Cover for the back of a prosthetic hand, 500 a year. Datum: centre of the wrist ring's top; x to the back, y to the thumb, z to the fingers, mm.

- It stands on a metal deck at x 11. Three M2 screws come from the palm side and end at x 13.5, at (y, z) −16.7, 70.5; 16.7, 73; −9.5, 13.5.
- A circuit board lies on the deck with its radio antenna at y −22, z 33.
- Below, and beside up to z 48.5, it meets a silicone skin. Farther up, the metal chassis lies beside it, with its edge at x 2.85 above z 55.5. Above is the chassis's rim, 2.2 thick, whose top edge curves between z 68 and 84.
- The hand is 71 wide, widest near x 0.6. Its back lies at x 20 near the wrist and x 16 near the knuckles.
- An oval key, 16 × 9.6, at z 57, has its face at x 18.2 and its flange's outer face at x 15.7. A sleeve must not press it.

The clinic removes the cover for service. Indoor knocks, air to 45 °C.

The antenna beneath rules out metal. PC-ABS takes knocks, and a short-run mould pays for a curved, visible cover at this number.

The wall is 1.5 mm, but thins to 0.8 mm over the insert's hole at y 16.7. The side edges stop at x 3 or higher, above the hand's widest line, so the shell leaves the mould without undercuts. The lower edge leans 6.6° for the same reason. A seam of 0.15 mm separates shell and rim.

Three bosses, 5.6 mm across, stand on the deck. Each takes a heat-set M2 insert, 3 × 3 mm, because the cover comes off repeatedly. They taper slightly for release. Their holes are 2.7 mm wide at the mouth and 2.6 mm at the insert's far end, so the hot insert melts at least 0.15 mm into the plastic all round. In a 3 mm hole with the same taper it would find at most 0.04 mm to grip, and the cover could pull off.

The key's opening has a collar inside that guides the key and stops its flange. Outside, a ring 2.2 mm wide leans with the back of the hand. It rises 0.2 mm above the key at the finger end and 0.9 mm at the wrist end, and keeps a sleeve off it.

The gate sits on a small tab inside the lower edge, so its mark stays hidden. Four low ridges run down from the knuckles like tendons.

The part in CadQuery (millimetres):

```python
"""Back shell."""

import math
import cadquery as cq

PALM = [(0, -21, 21, 21, 2, 2), (5, -20.9, 20.9, 21.2, 2, 2), (10, -20.3, 20.6, 23.2, 2.2, 2.2), (18, -18.9, 20, 27, 2.45, 2.6),
        (26, -18, 19.7, 30, 2.75, 3), (39, -17.2, 19, 33, 2.95, 2.8), (54, -16.9, 18.2, 34.8, 3.1, 2.6), (66, -16, 17.2, 35.5, 3.1, 2.6),
        (74, -14.5, 15.9, 35.5, 3.1, 2.6), (86, -13, 14.6, 35.5, 3.1, 2.6)]
SKIN_WALL = 1.5
SEAM = 0.15
RIM = [(-35.5, 68), (-33.5, 75, 7), (-26, 77.3, 20), (-19, 78.2, 20), (-11, 81.2, 20), (-3, 81.4, 20), (7, 84.2, 20), (16, 82.2, 20), (25, 82.8, 20), (33.5, 80.5, 7), (35.5, 73.5)]
RIM_T = 2.2
SHELL_EDGE = [(3, 90), (3, 55.5, 2), (9.3, 48.5, 14), (7.6, 8.6, 5), (25, 10.6)]  # x, z
TENDON_LENGTH, TENDON_R, TENDON_HIGH = 26, 3, 0.7
SHELL_SCREWS = [(-16.7, 70.5), (16.7, 73), (-9.5, 13.5)]  # y, z
BOSS_D, INSERT_HOLE_D, INSERT_L = 5.6, 2.7, 3  # the 3 mm insert melts its way into the narrower hole
GATE_TAB, GATE_TAB_DRAFT = (11.6, -13, 10.7), 2  # x0, y1, top: the shell is gated on a tab inside its lower edge, where the vestige touches nothing
KEY_Z = 57
KEY_L = 16
KEY_W = 9.6
KEY_TOP = 18.2
KEY_FLANGE_X = 14.8
KEY_FLANGE_T = 0.9
BEZEL_W, BEZEL_HIGH, BEZEL_LEAN = 2.2, 0.55, 2  # the raised ring round the key also keeps a sleeve from pressing it
FLANGE_TOP = 4
DECK_X = 11
DECK_HALF = 24
FLANK_HALF = 32
SIDE_TOPS = {-1: 68.6, 1: 74.1}  # z at which the chassis's side walls end, on the little finger's side and the thumb's
FINGERS = {"index": ((0.5, 25.5, 76.5), 7, 30, "Index", 11), "middle": ((2, 8.5, 77.5), 2, 34, "Long", 18),
           "ring": ((2.5, -8.5, 75), -3, 30, "Long", 18), "little": ((0.5, -25.5, 71), -8, 26, "Short", 17)}


def outline(plane, *corners):
    """A closed outline on a workplane through corners (u, v) or (u, v, radius), the first of them sharp."""
    points = [cq.Vector(*c[:2]) for c in corners]
    drawn = plane.moveTo(points[0].x, points[0].y)
    for k in range(1, len(corners)):
        p = points[k]
        if len(corners[k]) == 2:
            drawn = drawn.lineTo(p.x, p.y)
            continue
        r = corners[k][2]
        back, on = (points[k - 1] - p).normalized(), (points[(k + 1) % len(points)] - p).normalized()
        half = back.getAngle(on) / 2
        start, end = p + back * (r / math.tan(half)), p + on * (r / math.tan(half))
        middle = p + (back + on).normalized() * (r / math.sin(half) - r)
        drawn = drawn.lineTo(start.x, start.y).threePointArc((middle.x, middle.y), (end.x, end.y))
    return drawn.close()


def round_point(row, angle):
    """A point on the full, rounded section (z, x0, x1, half width, fullness at +x, at -x)."""
    z, x0, x1, half, *full = row
    c, s = math.cos(math.radians(angle)), math.sin(math.radians(angle))
    n = full[0] if c > 0 else full[-1]
    k = (abs(c) ** n + abs(s) ** n) ** (-1 / n)
    return cq.Vector((x0 + x1) / 2 + (x1 - x0) / 2 * c * k, half * s * k, z)


def section(row, seam=101.25, count=32):
    points = [round_point(row, seam + 360 * k / count) for k in range(count)]
    return cq.Wire.assembleEdges([cq.Edge.makeSpline(points, periodic=True, parameters=list(range(count + 1)))])


def row_at(rows, place, places=None):
    """The row at a place between the given ones, on curves that never overshoot them."""
    places = places or [r[0] for r in rows]
    rates = [[(v - u) / (q - p) for u, v in zip(a, b)] for a, b, p, q in zip(rows, rows[1:], places, places[1:])]
    slopes = [rates[0], *([2 * p * q / (p + q) if p * q > 0 else 0 for p, q in zip(a, b)] for a, b in zip(rates, rates[1:])), rates[-1]]
    k = min(max(sum(p <= place for p in places) - 1, 0), len(rows) - 2)
    h = places[k + 1] - places[k]
    t = (place - places[k]) / h
    return [(1 + 2 * t) * (1 - t) ** 2 * a + t * (1 - t) ** 2 * h * p + t * t * (3 - 2 * t) * b + t * t * (t - 1) * h * q
            for a, b, p, q in zip(rows[k], rows[k + 1], slopes[k], slopes[k + 1])]


def inside(rows, wall):
    """The rows of the room behind a wall."""
    out = []
    for k, row in enumerate(rows):
        a, b = rows[max(k - 1, 0)], rows[min(k + 1, len(rows) - 1)]
        d = [wall * math.hypot(1, (b[i] - a[i]) / (b[0] - a[0])) for i in (1, 2, 3)]
        out.append((row[0], row[1] + d[0], row[2] - d[1], row[3] - d[2], *row[4:]))
    return out


def lofted(rows, count=22):
    """A smooth solid along z through rows."""
    places = [0]
    for a, b in zip(rows, rows[1:]):
        places.append(places[-1] + math.hypot(b[0] - a[0], max(abs(v - u) for u, v in zip(a[1:4], b[1:4]))))
    return cq.Solid.makeLoft([section(row_at(rows, places[-1] * k / (count - 1), places)) for k in range(count)])


def in_front(name, distance):
    """The point (y, z) at a distance along a finger's axis, as it lies in the chassis."""
    (_, y, z), fan, *_ = FINGERS[name]
    return y + distance * math.sin(math.radians(fan)), z + distance * math.cos(math.radians(fan))


def palm_room():
    rows = inside(PALM, SKIN_WALL)
    return lofted([row_at(rows, FLANGE_TOP), *rows[2:-1], (PALM[-1][0] + 1, *rows[-1][1:])])


def back_x(y, z):
    """Where the back of the hand lies."""
    _, x0, x1, half, n, _ = row_at(PALM, z)
    return (x0 + x1) / 2 + (x1 - x0) / 2 * (1 - abs(y / half) ** n) ** (1 / n)


def key_oval(x, grow, lean=0):
    """The key's outline at x, grown, on a plane that leans back."""
    normal = (math.cos(math.radians(lean)), 0, math.sin(math.radians(lean)))
    plane = cq.Plane(origin=(x, 0, KEY_Z), xDir=(0, 1, 0), normal=normal)
    return cq.Workplane(plane).ellipse(KEY_W / 2 + grow, KEY_L / 2 + grow).val()


def shell_outside():
    """The shell's outer form, with a tendon behind each knuckle and the bezel round the key."""
    form = cq.Workplane(obj=lofted(PALM))
    for name in FINGERS:
        rings = []
        for f, sunk in ((0, 0), (0.35, 0), (0.7, 0.2), (1, TENDON_HIGH + 0.4)):
            y, z = in_front(name, 7 - TENDON_LENGTH * f - 3 * f)
            slope = back_x(y + 0.5, z) - back_x(y - 0.5, z)
            centre = cq.Vector(back_x(y, z), y, z) + cq.Vector(1, -slope, 0).normalized() * (TENDON_HIGH - TENDON_R - sunk)
            plane = cq.Plane(origin=centre, xDir=(-1, 0, 0), normal=(0, 0, 1))
            rings.append(cq.Workplane(plane).circle(TENDON_R).val())
        form = form.union(cq.Workplane(obj=cq.Solid.makeLoft(rings)))
    bezel = cq.Solid.makeLoft([key_oval(KEY_TOP + BEZEL_HIGH - sunk, BEZEL_W + sunk, BEZEL_LEAN) for sunk in (2, 0)])
    return form.union(cq.Workplane(obj=bezel))


def key_window():
    steps = ((KEY_FLANGE_X + KEY_FLANGE_T, 0.15), (KEY_TOP - 1.3, 0.2), (KEY_TOP + 1.2, 1.6))
    return cq.Workplane(obj=cq.Solid.makeLoft([key_oval(x, grow) for x, grow in steps], True))


def shell_room():
    """The room under the shell, less its bosses, its gate tab and the collar that guides the key."""
    room = cq.Workplane(obj=palm_room())
    for y, z in SHELL_SCREWS:
        foot, along = cq.Vector(DECK_X, y, z), cq.Vector(1, 0, 0)
        deep = INSERT_L + 0.5 if z > KEY_Z else back_x(y, z) - DECK_X - 2
        room = room.cut(cq.Workplane(obj=cq.Solid.makeCone(BOSS_D / 2, BOSS_D / 2 + 0.25, 12, foot, along)))
        room = room.union(cq.Workplane(obj=cq.Solid.makeCone(INSERT_HOLE_D / 2, INSERT_HOLE_D / 2 - 0.012 * deep, deep, foot, along)))

    x0, y1, top = GATE_TAB
    y0, bottom = -DECK_HALF, FLANGE_TOP + 1
    spread = 2 * 8 * math.tan(math.radians(GATE_TAB_DRAFT))
    tab = (
        cq.Workplane("YZ", origin=(x0, (y0 + y1) / 2, (bottom + top) / 2))
        .rect(y1 - y0, top - bottom)
        .workplane(offset=8)
        .rect(y1 - y0 + spread, top - bottom + spread)
        .loft(ruled=True)
    )
    collar = cq.Solid.makeLoft([key_oval(KEY_FLANGE_X + KEY_FLANGE_T, 1.3), key_oval(KEY_TOP, 2.8)])
    return room.cut(tab).cut(cq.Workplane(obj=collar))


def shell_corners(side, top):
    """What is cut from one of the shell's upper corners, under the end of the rim."""
    return outline(
        cq.Workplane("XZ", origin=(0, side * (FLANK_HALF - 0.5), 0)),
        (0, top - 3.8 - 2 * SEAM), (10, top + 4.2 - 2 * SEAM, 3), (30, top + 4.2 - 2 * SEAM), (30, 100), (0, 100),
    ).extrude(-side * 20)


def shell_trim():
    """The prism that the shell's outline cuts out of its form."""
    trim = outline(cq.Workplane("XZ"), *SHELL_EDGE, (SHELL_EDGE[-1][0], SHELL_EDGE[0][1])).extrude(40, both=True)
    top = [(y, z - RIM_T - SEAM, *r) for y, z, *r in RIM]
    above = outline(
        cq.Workplane("YZ"),
        (-40, top[0][1] - 0.5), (top[0][0] - 0.2, top[0][1] - 0.5), *top[1:-1],
        (top[-1][0] + 0.2, top[-1][1] - 0.5), (40, top[-1][1] - 0.5), (40, 100), (-40, 100),
    ).extrude(30)
    trim = trim.cut(above)
    for side, side_top in SIDE_TOPS.items():
        trim = trim.cut(shell_corners(side, side_top))
    return trim


result = shell_outside().cut(shell_room()).intersect(shell_trim()).cut(key_window())
```
